This is the front half of an air cylinder's hollow piston rod, which also carries vacuum.

Take zero at the face where the rear rod clamps the piston. Forward of it the rod must carry a piston and a magnet carrier, both bored 12 mm, 13 mm long together. Behind zero, the rear rod offers a 12 mm seat 6.5 mm deep, then M10 × 1 to 21 mm, with a 6 mm bore beyond.

The front end lies at 105.5 mm. It enters a tool plate's pocket, 14.3 mm wide and 7 mm deep, which must not turn on it. A fitting with an 11.96 mm pilot 6 mm long and an M10 × 1 stud, 19 mm overall, screws in there.

The rod runs in a 16 mm bronze bushing, whose seal comes within 15 mm of the front end and is pushed on over it. Thrust is 603 N, bending at the rear joint 22 N m. Drive air must not reach the vacuum. 2,000 a year.

Bending and a slender threaded joint call for strong steel: 42CrMo4, turned, drilled 6 mm, ground to 15.92 mm and hard chromed for the seal.

An 11.96 mm spigot carries the piston stack against a full-diameter shoulder at 13 mm, and continues 6 mm into the rear rod as a pilot. Behind it come an 8.5 mm relief and the M10 × 1 thread. Tightened to 14 N m, the joint clamps with about 7 kN, or 246 MPa on the relief's 28.5 mm².

There are two O-ring grooves. The ring inside the rear rod keeps drive air out of the vacuum, and the one inside the piston stops air leaking from one side of it to the other.

The front end has a matching 12 mm seat and M10 × 1 socket. Two flats 14 mm apart and 7 mm long key the plate. They run out in an arc by 10.8 mm, short of the seal. A slender taper, 1.7 mm long, leads the seal on.

CAD program (OpenSCAD, mm):

```openscad
// Cup rod. z = 0 is where the tail rod's end clamps the piston on the pilot.

$fn = 96;
eps = 0.01;

ROD_D = 16;
RUN_FIT = 0.08;  // taken off the shaft; the run fit leaves room for chrome and anodising
SLIP_FIT = 0.04;
EDGE = 0.3;  // broken edges
LEAD_L = 0.7;  // 30 degree lead-in that a seal or bush passes
LEAD_W = 0.4;
BODY_L = 110;
CLIP_T = 1.5;
CLIP_AT = 2.6;
BOSS_H = 3;
BUSHING_L = 10.9;
GLAND_DEPTH = 1.15;
GLAND_W = 2.1;
PILOT_D = 12;
PILOT_L = 6;
PILOT_RING_AT = 3.3;
STUD_D = 10;  // M10 x 1
STUD_PITCH = 1;
STUD_THREAD = 11;
RELIEF_D = 8.5;
RELIEF_L = 2;
STUD_L = STUD_THREAD + RELIEF_L + PILOT_L;
SOCKET_L = 6.5;
SOCKET_TAP = 21;
SOCKET_DEPTH = 23;
VACUUM_D = 6;
FLAT_AF = 14;
FLAT_L = 7;
FLAT_R = 8;
NOSE_L = 1.7;  // 20 degree lead-in on the cup rod, for the rod seal
NOSE_W = 0.6;
PISTON_T = 8;
CARRIER_T = 5;
BUMPER_T = 1.5;
PLATE_GAP = 2;
BOSS_Y = CLIP_AT + CLIP_T - BOSS_H;  // pressure holds bushing and circlip outward
PISTON_Y = BOSS_Y + BUSHING_L + BUMPER_T;
SHOULDER_Y = PISTON_Y + PISTON_T + CARRIER_T;
PLATE_Y = BODY_L + PLATE_GAP;
ROD_END_Y = PLATE_Y + FLAT_L;
CUP_ROD_L = ROD_END_Y - SHOULDER_Y;

r = (ROD_D - RUN_FIT) / 2;
pilot = (PILOT_D - SLIP_FIT) / 2;
shoulder = PISTON_T + CARRIER_T;
end = shoulder + CUP_ROD_L;

// The groove for a static O-ring in a shaft of diameter d, centred on z.
module gland(d, z) {
    rotate_extrude()
        translate([d / 2 - GLAND_DEPTH, z - GLAND_W / 2])
            square([GLAND_DEPTH, GLAND_W]);
}

// Outline of the thread, relief and pilot that reach from z = 0 down into a rod.
function stud() =
    let (tip = 0.7 * STUD_PITCH)
    [
        [STUD_D / 2 - tip, -STUD_L],
        [STUD_D / 2, tip - STUD_L],
        [STUD_D / 2, STUD_THREAD - STUD_L],
        [RELIEF_D / 2, STUD_THREAD - STUD_L],
        [RELIEF_D / 2, -PILOT_L],
        [pilot - EDGE, -PILOT_L],
        [pilot, EDGE - PILOT_L]
    ];

// The seat and thread that take a stud, in a rod's end at z; way points into the rod.
module socket(z, way) {
    core = (STUD_D - STUD_PITCH) / 2;
    outline = [
        [0, -eps],
        [PILOT_D / 2 + LEAD_W, -eps],
        [PILOT_D / 2 + LEAD_W, 0],
        [PILOT_D / 2, LEAD_L],
        [PILOT_D / 2, SOCKET_L],
        [STUD_D / 2, SOCKET_L],
        [STUD_D / 2, SOCKET_TAP],
        [core, SOCKET_TAP],
        [core, SOCKET_DEPTH],
        [0, SOCKET_DEPTH + core * tan(20)]
    ];
    rotate_extrude()
        polygon([for (p = outline) [p[0], z + way * p[1]]]);
}

// Two spanner flats at a rod's end at z; each runs out in an arc that leads the rod seal on.
module flats(z) {
    x = FLAT_AF / 2 + FLAT_R;
    for (side = [-1, 1])
        translate([side * x, 0, z])
            rotate([90, 0, 0])
                linear_extrude(height = 2 * ROD_D, center = true)
                    hull()
                        for (y = [-FLAT_L, FLAT_L])
                            translate([0, y])
                                circle(r = FLAT_R);
}

difference() {
    rotate_extrude()
        polygon(concat(
            [[VACUUM_D / 2, -STUD_L]],
            stud(),
            [
                [pilot, shoulder],
                [r - EDGE, shoulder],
                [r, shoulder + EDGE],
                [r, end - NOSE_L],
                [r - NOSE_W, end],
                [VACUUM_D / 2, end]
            ]
        ));
    for (z = [-PILOT_RING_AT, PISTON_T / 2])
        gland(PILOT_D, z);
    socket(end, -1);
    flats(end);
}
```
